- Closes one side of a wheeled cabinet and braces its frame.
- Opening: 220 mm wide between two posts 20 mm deep, and 734 mm high from the base to the underside of a rail. The panel's face lies flush with the posts' outer sides, and its edges are welded to them.
- Datum: middle of the opening's lower edge.
- Air inlet: an M20 bulkhead union passes through the panel, 45 mm towards the front and 37 mm up.
- A 100 × 66 × 3 mm plate, centred on the union, is welded inside to spread knocks and pulls from the air hose.
- Nine M5 studs for tube clips are welded to the inner face, so nothing else may stand there.
- Splashed and wiped down; the outside is seen.
- 200 a year.

Thin sheet is enough here if its edges are stiff. I fold a shallow pan from 1.2 mm 304, with a 15 mm flange on all four sides. The flanges keep the large face flat, give the welds an edge along the posts, and stay within the posts' 20 mm depth.

The pan measures 219.6 × 733.8 mm. That leaves 0.2 mm at each post and 0.2 mm under the rail, so it drops into the frame without forcing and the welds can still bridge the gap. Top and bottom flanges run the full width and cover the ends of the long ones, with 0.2 mm between them.

The only hole is 20.5 mm, for the M20 union. It is cut by the laser with the blank, and the brake does the rest, so the part needs no tool of its own.

The part in FreeCAD (millimetres):

```python
"""Right panel. The origin is the middle of its outer face, 366.9 above the opening's lower edge; x points to the rear, y up and z outwards."""

import FreeCAD as App
import Part
from FreeCAD import Vector

SKIN, SKIN_R = 1.2, 1.5  # the sheet's thickness and inside bend radius
CORNER_GAP = 0.2  # between the flanges of a pan
FIT_GAP = 0.2  # at each post and under the rail; the lower edge stands on the base
BASE_Z = 120
BODY_W, BODY_D, FRAME_Z = 200, 260, 894
POST = 20
RAIL_H = 40
POST_L = FRAME_Z - BASE_Z
OPENING_D = BODY_D - 2 * POST
PANEL_H, PANEL_FLANGE = POST_L - RAIL_H - FIT_GAP, 15
PANEL_Z = BASE_Z + PANEL_H / 2
AIR_INLET = Vector(BODY_W / 2, -45, 157)
BULKHEAD_D = 20
BULKHEAD_HOLE = BULKHEAD_D + 0.5


def block(x, y, z):
    """Each side is (from, to), or a width about the middle."""
    spans = [side if isinstance(side, tuple) else (-side / 2, side / 2) for side in (x, y, z)]
    return Part.makeBox(*(abs(b - a) for a, b in spans), Vector(*(min(span) for span in spans)))


def rounded_block(width, length, bottom, top, r):
    """A block with its two top edges along y rounded."""
    box = block(width, length, (bottom, top))
    edges = [
        e for e in box.Edges
        if abs(e.CenterOfMass.z - top) < 1e-6 and abs(e.CenterOfMass.y) < 1e-6
    ]
    return box.makeFillet(r, edges)


def channel(width, depth, t, r, length):
    """A folded U along y: its back lies on z = 0, and its legs hang down."""
    outer = rounded_block(width, length, -depth, 0, r + t)
    inner = rounded_block(width - 2 * t, length, -depth, -t, r)
    return outer.cut(inner)


def pan(w, d, h, t, r):
    """A sheet with its face on z = 0 and four flanges folded down; the two along x cover the ends of the others."""
    bend = r + t
    relief = bend + CORNER_GAP
    sheet = channel(w, h, t, r, d - 2 * bend)
    parts = [channel(d, h, t, r, w - 2 * bend).rotated(Vector(0, 0, 0), Vector(0, 0, 1), 90)]
    for side in (-1, 1):
        parts.append(block(w, (side * (d / 2 - t), side * d / 2), (-h, -relief)))
        parts.append(block((side * (w / 2 - t), side * w / 2), d - 2 * (t + CORNER_GAP), (-h, -relief)))
    return sheet.multiFuse(parts).removeSplitter()


panel = pan(OPENING_D - 2 * FIT_GAP, PANEL_H, PANEL_FLANGE, SKIN, SKIN_R)
hole = Part.makeCylinder(
    BULKHEAD_HOLE / 2, 2 * PANEL_FLANGE, Vector(AIR_INLET.y, AIR_INLET.z - PANEL_Z, -PANEL_FLANGE)
)

result = panel.cut(hole)
Part.show(result)
```
